- Stops two lead batteries from sliding about on the deck of a mobile robot.
- Each battery is 181 × 77 mm in plan, up to 2 mm more either way, and weighs 6.3 kg. They stand side by side, long sides together, on a 3 mm rubber mat. A separate bar presses them down from above.
- Datum: middle of the pair. The deck below takes M4 screws at (±60, ±50); the mat has 10 mm holes there for their heads.
- Nuts on the deck at each end leave 192 mm of length. Across, there is 170 mm.
- Sideways load: braking and shoves, up to the batteries' own weight, 124 N.
- Indoors, with damp air. 150 a year.

Two batteries at their largest need 183 × 158 mm. I make the inside 186 × 159, so any pair drops in, and the bar takes up the rest by clamping. With 2 mm walls the tray is 190 mm long and passes between the nuts.

One laser-cut cross of S235 with four flanges bent up needs no weld. The flanges stop short of each other, which leaves the corners open for the bends and lets spilled water out. They stand 30 mm above the deck. Floor and mat take 5, so 25 mm of battery is caught, enough for a load of 124 N spread along a side.

Four 4.5 mm holes match the deck, and the screw heads disappear in the mat. The tray is powder coated after bending.

The model, in CadQuery:

```python
"""Battery tray."""

import cadquery as cq


def corners(x, y, at=(0, 0)):
    return [(at[0] + i * x, at[1] + k * y) for i in (1, -1) for k in (1, -1)]


CLEAR = {3: 3.4, 4: 4.5, 5: 5.5, 6: 6.6, 8: 9}  # clearance holes
BATTERY = (181, 77, 160)
PAN_T = 2
PAN_H = 30
PAN_SCREWS = corners(60, 50)
PAN_PLAY = 5  # takes two 12 V 22 Ah cases of 181 x 77 at their largest size; the bar clamps them on the mat


def channel(inside, height, thickness, width):
    """Bent sheet, open at the top; the inside radius is one thickness."""
    outer = (
        cq.Workplane("XY")
        .box(inside + 2 * thickness, width, height, centered=(True, True, False))
        .edges("|Y").edges("<Z")
        .fillet(2 * thickness)
    )
    inner = (
        cq.Workplane("XY", origin=(0, 0, thickness))
        .box(inside, width, height, centered=(True, True, False))
        .edges("|Y").edges("<Z")
        .fillet(thickness)
    )
    return outer.cut(inner)


PAN = (BATTERY[0] + PAN_PLAY, 2 * BATTERY[1] + PAN_PLAY)  # inside

pan = channel(PAN[0], PAN_H, PAN_T, PAN[1] - 2 * PAN_T).union(
    channel(PAN[1], PAN_H, PAN_T, PAN[0] - 2 * PAN_T).rotate((0, 0, 0), (0, 0, 1), 90)
)
pan = pan.cut(
    cq.Workplane("XY").pushPoints(PAN_SCREWS).circle(CLEAR[4] / 2).extrude(10, both=True)
)

result = pan
```
